The hand of a toy robot turns endlessly in the arm's cuff, and this is its back half. The datum is the wrist, on the outside of the cuff's end, with z up the forearm and y to the back. The cuff has a 21.5 mm hole through an end wall about 2 mm thick, and room 30 mm across behind it up to z = 14, but for a ring rib from z = 4.4 to 6.6, whose bore is the O-ring's seat. An O-ring, 14 mm inside and 1.5 mm thick, sits at z = 5.5 in a seat of 16.5 mm and should give a light, steady friction.

The front half meets this one at y = 0. Its two 5.2 mm posts stand 1.2 mm past that plane at (-4.5, -14) and (8.2, -26.2), and take 2.6 × 8 mm screws from behind, with 4.9 mm heads. A child may pull the hand with 90 N, and the toy falls from 850 mm. Yearly need: 100,000.

A hand about 30 mm wide would sink if it were solid, so it is a hollow ABS half shell with 2 mm walls, injection moulded and drawn straight back. The back is 12.5 mm deep, with edges rounded by 2.6 mm for small fingers.

The wrist is moulded on as half a peg. Its neck is 21 mm across and turns in the 21.5 mm hole. Above the cuff's wall it widens to a 26 mm head, which overlaps the hole by 2.25 mm a side against the pull. The peg then narrows to 14 mm for the O-ring, which the seat squeezes by 0.25 mm. A small bead above keeps the ring on while the arm is closed round it.

The front's posts enter 5.35 mm recesses, so the halves line up before the screws go in. Each screw sits in a 5.8 mm well, on a floor 2 mm thick.

CAD program (CadQuery, mm):

```python
"""Left fist rear."""

import math
import cadquery as cq

LIMB_WALL = 2
RIB_DRAFT = 0.6
CLEAR_D = 3
BOSS_D = 5.2
WELL_D, WELL_WALL, WELL_FLOOR, REGISTER = 5.8, 1.2, 2, 1.2
FIST = [(-13, -33.3), (1.5, -36), (16.7, -33.7), (16.7, -3.2), (3.5, -3.2), (0.5, -5.2), (-13.3, -5.2)]
FIST_DEPTH, FIST_EDGE = 12.5, 2.6
THUMB_AT, THUMB_SIZE, THUMB_DEPTH = (-5.7, -13.6), (21.4, 12.4), 5
FIST_SCREWS = [(-4.5, -14), (8.2, -26.2)]
WRIST_R = 10.5
WRIST_FLANGE_R = 13
WRIST_PEG_R = 7
WRIST_RING_V = 5.5
WRIST_CORD = 1.5


def tan(degrees):
    return math.tan(math.radians(degrees))


def drafted(sketch, y0, y1, draft):
    """The sketch of x and z, laid at y0 and drawn to y1. It narrows on its way by the draft."""
    return cq.Workplane("XZ", origin=(0, y0, 0)).placeSketch(sketch).extrude(y0 - y1, taper=draft)


def peg(at, y0, y1, d, draft=-RIB_DRAFT):
    """A round post or hole along y, d across at y0."""
    start, way, length = cq.Vector(at[0], y0, at[1]), cq.Vector(0, math.copysign(1, y1 - y0), 0), abs(y1 - y0)
    if draft:
        return cq.Solid.makeCone(d / 2, d / 2 - length * tan(draft), length, start, way)
    return cq.Solid.makeCylinder(d / 2, length, start, way)


def turned(profile):
    """A profile of (along, r), revolved about z."""
    return cq.Workplane("XZ").polyline([(r, along) for along, r in profile]).close().revolve(360, (0, 0, 0), (0, 1, 0))


def fist_form(inset):
    """The rear of the left fist: hand, thumb and the headed peg that turns in the cuff."""
    corner = FIST_EDGE + 1 - inset
    outline = cq.Wire.makePolygon([cq.Vector(x, z, 0) for x, z in FIST], close=True)
    if inset:
        outline = outline.offset2D(-inset, "intersection")[0]
    outline = outline.fillet2D(corner, [v for v in outline.Vertices() if abs(v.X) > 8])
    hand = cq.Sketch().face(outline)
    thumb = (
        cq.Sketch()
        .push([THUMB_AT])
        .rect(THUMB_SIZE[0] - 2 * inset, THUMB_SIZE[1] - 2 * inset)
        .reset()
        .vertices()
        .fillet(corner)
    )
    if inset:
        thin = inset * 0.9
        form = turned([
            (-9, 0), (-9, WRIST_R - thin), (4.4 - inset, WRIST_R - thin),
            (4.7 - inset, WRIST_PEG_R - thin), (10, WRIST_PEG_R - thin), (10.5, 0),
        ])
    else:
        v, bead = WRIST_RING_V + WRIST_CORD / 2, WRIST_PEG_R + 0.6  # the bead keeps the O-ring on
        form = turned([
            (-8, 0), (-8, WRIST_R), (2.3, WRIST_R), (2.45, WRIST_FLANGE_R), (4.2, WRIST_FLANGE_R),
            (4.7, WRIST_PEG_R), (v, WRIST_PEG_R), (v + 0.6, bead), (v + 1.2, bead),
            (v + 2, WRIST_PEG_R - 0.3), (v + 2.5, 0),
        ])
    blocks = [
        drafted(sketch, -1, depth - inset, 2.5).faces(">Y").edges().fillet(FIST_EDGE - inset)
        for sketch, depth in ((hand, FIST_DEPTH), (thumb, THUMB_DEPTH))
    ]
    return blocks[0].union(blocks[1]).union(form)


def make_fist():
    rear = cq.Workplane("XY").box(400, 100, 600).translate((0, 50, 0))
    fist = fist_form(0).intersect(rear).cut(fist_form(LIMB_WALL))
    room = fist_form(LIMB_WALL / 2)
    for at in FIST_SCREWS:
        wall = cq.Workplane(obj=peg(at, 0, 50, WELL_D + 2 * WELL_WALL))
        fist = fist.union(wall.intersect(room))
    # Each post of the front enters a recess in the rear, which sets the halves to each other.
    for at in FIST_SCREWS:
        fist = (
            fist.cut(peg(at, REGISTER + WELL_FLOOR, 50, WELL_D))
            .cut(peg(at, REGISTER - 0.01, REGISTER + WELL_FLOOR + 1, CLEAR_D, 0))
            .cut(peg(at, REGISTER, -1, BOSS_D + 0.15, -4))
        )
    return fist


result = make_fist()
```
